This beam joins the two decks of a drone's frame along one side and takes the load of a landing strut. y runs aft from mid-frame; heights are from the beam's middle.
- The decks lie 50 mm apart and end at y = 275. An arm block reaches back to y = 25.
- Cross members butt on its inner face, 90 mm from the centre line; the strut seats on its outer face at 105 mm.
- M5 bolts pass through both decks at y = 40, 120, 158, 244 and 266.
- The strut has four M6 screws at y = 182 and 226, 12 mm above and below the middle. They end in a tapped bar, 66 long, 35 high and 10 thick, which lies inside the beam, centred on them.
- A hard landing pushes the strut's foot up with 450 N, 127 mm outboard of the seat and at y = 345.
- Outdoor use with pesticide. 8,000 needed a year.

The beam must stand up to clamped bolts from above and to a strut that tries to tilt off its side: 450 N × 0.127 m = 57 N m. A closed box suits both. It also hides the tapped bar, which spreads the screws' pull over the side wall.

I make it 15 by 50 mm outside, with 2 mm sides and 5 mm top and bottom, where the M5 bolts bear. That leaves 11 by 40 mm inside for the 10 by 35 bar. The bar ends 10.5 mm from the bolt at y = 158 and 4.5 mm from the one at 244, so they don't meet.

The strut's foot also lies 141 mm behind the middle of its screws, so the landing turns the strut on its seat too: 450 N × 0.141 m = 63 N m. If the screws take all of it in shear, the worst placed one bears on the 2 mm side with about 730 N. That is 730 / (6 × 2) = 61 N/mm², against a yield of 240 for 6061-T6.

The uneven walls call for an extrusion of our own. At 8,000 pieces of 245 mm we use about 2 km a year, which justifies a die. After that it is only sawn, drilled in a jig, tumbled and anodised. The M6 clearance holes go through the outer side alone.

The part in FreeCAD (millimetres):

```python
"""Side beam. Drawn along x, which is the brief's y with the same zero; the strut's seat, outboard, is toward -y here."""

import FreeCAD as App
import Part
from FreeCAD import Vector


def corners(x, y, centre=(0, 0)):
    return [(centre[0] + a * x, centre[1] + b * y) for a, b in ((1, 1), (-1, 1), (-1, -1), (1, -1))]


ARM_Z = 280  # arm axes over the floor
CLEAR = {2.5: 2.9, 3: 3.4, 4: 4.5, 5: 5.5, 6: 6.6}  # clearance holes, ISO 273
BEAM_W = 15
BEAM_H = 50
BEAM_WALL, BEAM_FLANGE = 2, 5  # the thick flanges bear the through bolts
FRAME_REAR = 275
BEAM_FRONT = 30
BEAM_BOLTS, BAY_BOLTS = (40, 120, 266), (158, 244)
STRUT_Y = 204
STRUT_BOLTS = corners(22, 12, (STRUT_Y, ARM_Z))


def box_section(start, end):
    """Feature: the frame's box section along x."""
    length = end - start
    width, height = BEAM_W - 2 * BEAM_WALL, BEAM_H - 2 * BEAM_FLANGE
    outer = Part.makeBox(length, BEAM_W, BEAM_H, Vector(start, -BEAM_W / 2, -BEAM_H / 2))
    inner = Part.makeBox(length, width, height, Vector(start, -width / 2, -height / 2))
    return outer.cut(inner)


beam = box_section(BEAM_FRONT, FRAME_REAR)
holes = [
    Part.makeCylinder(CLEAR[5] / 2, 2 * BEAM_H, Vector(y, 0, -BEAM_H), Vector(0, 0, 1))
    for y in BEAM_BOLTS + BAY_BOLTS
]
holes += [
    Part.makeCylinder(CLEAR[6] / 2, BEAM_W, Vector(y, 0, z - ARM_Z), Vector(0, -1, 0))
    for y, z in STRUT_BOLTS
]

result = beam.cut(holes)
Part.show(result)
```
